- Carries a robot's head and neck on the pan actuator, and hides the opening in the chest below.
- Datum: pan axis, z = 0 at the actuator's output face. That face has a Ø12 spigot 2 mm high and four M3 threads, 7 mm deep, on Ø25.5.
- A neck post stands at z = 37. Its foot is 6 mm thick (x = 20 to 26) and 52 mm wide, with two M3 threads from below at x = 23, y = ±12.
- The chest opening is 60 mm front to back, and its collar rises to z = 25. Cover it to at least 60 mm from the axis.
- Neck cables pass 74 mm from the axis and must stay free.
- Loads: about 2 kg above, 3.3 Nm peak about the pan axis and 3.3 Nm from tilting.
- Indoors; two a year.

The part has to reach up through the opening and then spread out over it. That makes a round stem with a disc on top, turned in one piece from 6061-T6 and then drilled.

The stem is Ø36, which leaves 12 mm to the opening's edges at front and back. The disc is 8 mm thick with its underside at z = 29, so it turns 4 mm above the collar. At Ø128 it covers the opening to 64 mm and stays 10 mm inside the cables.

A Ø12 bore centres the part on the spigot. The four actuator screws go in from above, through counterbores that leave 11 mm under their heads. An M3×16 then has 5 mm of thread, where a screw from the top face would have to be over 40 mm long. The pan peak puts 3.3 / 0.01275 = 260 N on that bolt circle, shared by four screws. The post's two screws enter from under the disc, 5 mm clear of the stem.

CAD program (CadQuery, mm):

```python
"""Turntable."""

import cadquery as cq

TOP_PLATE_Z = 1444
NECK_PLATE_T = 6
SERVO_FACE = 7
SERVO_OUT_PCD = 25.5
TURNTABLE_D = 128
TURNTABLE_Z = 1488
TURNTABLE_T = 8
POST_X = 20
CLEAR = {2: 2.4, 2.5: 2.9, 3: 3.4, 4: 4.5, 5: 5.5, 6: 6.6, 8: 9}
HEAD_D = {2: 3.8, 2.5: 4.5, 3: 5.5, 4: 7, 5: 8.5, 6: 10, 8: 13}
LEAD_IN = 0.3

SERVO_SPIGOT = 12
TURNTABLE_H = TURNTABLE_Z - TOP_PLATE_Z - SERVO_FACE
POST_SCREWS = [(POST_X + NECK_PLATE_T / 2, y) for y in (-12, 12)]

under = TURNTABLE_H - TURNTABLE_T

hub = cq.Workplane("XY").circle(36 / 2).extrude(under).faces("<Z").edges().chamfer(0.5)

plate = (
    cq.Workplane("XY", origin=(0, 0, under))
    .circle(TURNTABLE_D / 2)
    .extrude(TURNTABLE_T)
    .faces("<Z").edges().chamfer(1)
    .faces(">Z").edges().chamfer(2)
)

part = (
    hub.union(plate)
    .faces(">Z").workplane(origin=(0, 0, 0))
    .hole(SERVO_SPIGOT)
    .faces("<Z").edges(cq.selectors.RadiusNthSelector(0)).chamfer(LEAD_IN)
)

# Clearance holes, counterbored for cap screws.
part = (
    part.faces(">Z").workplane(origin=(0, 0, 0))
    .polarArray(SERVO_OUT_PCD / 2, 45, 360, 4)
    .cboreHole(CLEAR[3], HEAD_D[3] + 0.5, TURNTABLE_H - 11)
)

result = (
    part.faces(">Z").workplane(origin=(0, 0, 0))
    .pushPoints(POST_SCREWS)
    .hole(CLEAR[3])
)
```
